In a hand-operated 600 A switch, this lever turns on a pivot bush of 20 mm outside diameter. It pushes a crank's 12 mm pin, 80 mm from the pivot, over a spring's dead centre, then lets it run 106° ahead of the hand. Seen from the handle side with the switch closed, and counting anticlockwise from the rearward horizontal, the pin's free path runs from 74° to 180°, an M8 link screw sits at 115 mm and 116.9°, with its link at 79.9° in every position, and a pry pin with a 12 mm spigot at 114 mm and 90°; from there the lever turns between −14° and 120°, ending on stops 66 mm behind the pivot axis in grooves 12.7 mm wide, with 6.95 mm of axial room, up to 88.5 N m from the hand (300 N at 0.295 m), damp outdoor-cabinet air and 1,200 needed a year.

The lever has to push in one half of the throw and get out of the way in the other, so the crank pin runs in an arc slot. The slot is 12.4 mm wide and allows 0.5° beyond the free path at each end.

Everything lies in one plane, so I laser-cut it from 6.35 mm plate, which leaves 0.6 mm of the axial room. S355 welds readily to the pry pin. The bush seat is reamed and the link hole tapped M8. Zinc plating follows the welding, with the seat plugged.

Link and pry pin sit outside the slot, so their load must pass through the strip of metal beyond it. At the pry pin that is 88.5 / 0.114 = 776 N. The link bears harder: at both stops it lies only 23° off the line from its screw to the pivot, so it carries 88.5 / (0.115 × sin 23°) = 1,970 N. The strip is 19.8 mm wide and about 178 mm long. Even as a straight bar resting on its ends and loaded in the middle, it would see 1,970 × 178 / 4 / (6.35 × 19.8² / 6) = 211 MPa, and S355 yields at 355 MPa; half that width would have a quarter of the bending strength.

The rounded ends have a radius of 26 mm. At both limits they reach 80 × cos 60° + 26 = 66 mm, exactly the stops.

The part in build123d (millimetres):

```python
"""Driver. Pushes the crank over dead centre. Its slot then lets the crank run the whole way home, wherever the hand holds the driver.
The wide rim round the slot carries link and pry pin when the hand bears on a stop or on stuck blades."""

from math import atan2, cos, degrees, radians, sin
from build123d import *

BAR = 6.35
POCKET_Y = 358
SHAFT_Y = -400
SHAFT_Z = 620
HUB_Y, HUB_Z = -POCKET_Y, 856
SWING = 106
SLOT_PLAY = 0.5  # degrees, at each end of the crank pin's slot
PRY_R = 114
PRY_ANGLE = 90
PRY_ROOT_D = 12
DRIVE_R = 80
LINK_R = 115
PIN_D = 12
LEVER_W = 26
LEVER_BOSS_D = 40
DRIVER_END_R = 26
AXLE_BUSH_D = 20


def polar(radius, angle, about=(0, 0)):
    return (about[0] + radius * cos(radians(angle)), about[1] + radius * sin(radians(angle)))


HUB_AT = (HUB_Y - SHAFT_Y, HUB_Z - SHAFT_Z)
LINK_ANGLE = degrees(atan2(HUB_AT[1], HUB_AT[0]))
LEVER_ANGLE = LINK_ANGLE + 90 - SWING / 2
LINK_PIN = polar(LINK_R, LEVER_ANGLE)
PRY_PIN = polar(PRY_R, PRY_ANGLE)
CUT = Mode.SUBTRACT
PLANES = {"X": (Plane.YZ, (1, 0, 0)), "Y": (Plane.XZ, (0, 1, 0)), "Z": (Plane.XY, (0, 0, 1))}


def outline(*corners):
    """A polygon of corners (u, v), or (u, v, radius) where they are rounded."""
    with BuildSketch() as shape:
        Polygon(*[corner[:2] for corner in corners], align=None)
        for u, v, radius in (corner for corner in corners if len(corner) == 3):
            fillet(shape.vertices().sort_by_distance((u, v, 0))[0], radius)
    return shape.sketch


def rect(u0, u1, v0, v1, radius=0):
    with BuildSketch() as shape:
        with Locations(((u0 + u1) / 2, (v0 + v1) / 2)):
            Rectangle(abs(u1 - u0), abs(v1 - v0))
        if radius:
            fillet(shape.vertices(), radius)
    return shape.sketch


def circles(d, *centres):
    with BuildSketch() as shape:
        with Locations(*(centres or [(0, 0)])):
            Circle(d / 2)
    return shape.sketch


def arc_slot(width, radius, start, span):
    with BuildSketch() as shape:
        SlotArc(Edge.make_three_point_arc(*[polar(radius, start + span * k) for k in (0, 0.5, 1)]), width)
    return shape.sketch


def prism(sketch, axis, start, end, mode=Mode.ADD):
    """Extrudes a sketch along an axis. Its u and v are y and z for "X", x and z for "Y", x and y for "Z"."""
    plane, way = PLANES[axis]
    extrude(Pos(Vector(way) * start) * (plane * sketch), end - start, dir=way, mode=mode)


def slotted_sector(pin_d, lost_motion, end_r, beyond=0):
    """A lever whose slot lets the drive pin run free through this angle. Its rim goes on beyond each end."""
    start = 180 - SWING
    first, span = start - beyond, lost_motion + 2 * beyond
    with BuildSketch() as sector:
        Circle(LEVER_BOSS_D / 2)
        add(outline((0, 0), *[polar(DRIVE_R, first + span * k / 4) for k in range(5)]))
        add(arc_slot(2 * end_r, DRIVE_R, first, span))
        add(arc_slot(pin_d + 0.4, DRIVE_R, start - SLOT_PLAY, lost_motion + 2 * SLOT_PLAY), mode=CUT)
    return sector.sketch


with BuildPart() as driver:
    prism(slotted_sector(PIN_D, SWING, DRIVER_END_R), "X", -BAR / 2, BAR / 2)
    for radius, angle in ((LINK_R, LEVER_ANGLE), (PRY_R, PRY_ANGLE)):
        prism(Rot(0, 0, angle) * rect(DRIVE_R + 9, radius, -LEVER_W / 2, LEVER_W / 2), "X", -BAR / 2, BAR / 2)
        prism(circles(LEVER_W, polar(radius, angle)), "X", -BAR / 2, BAR / 2)
    prism(circles(AXLE_BUSH_D), "X", -BAR, BAR, CUT)
    prism(circles(PRY_ROOT_D + 0.2, PRY_PIN), "X", -BAR, BAR, CUT)
    prism(circles(8, LINK_PIN), "X", -BAR, BAR, CUT)  # M8

result = driver.part
```
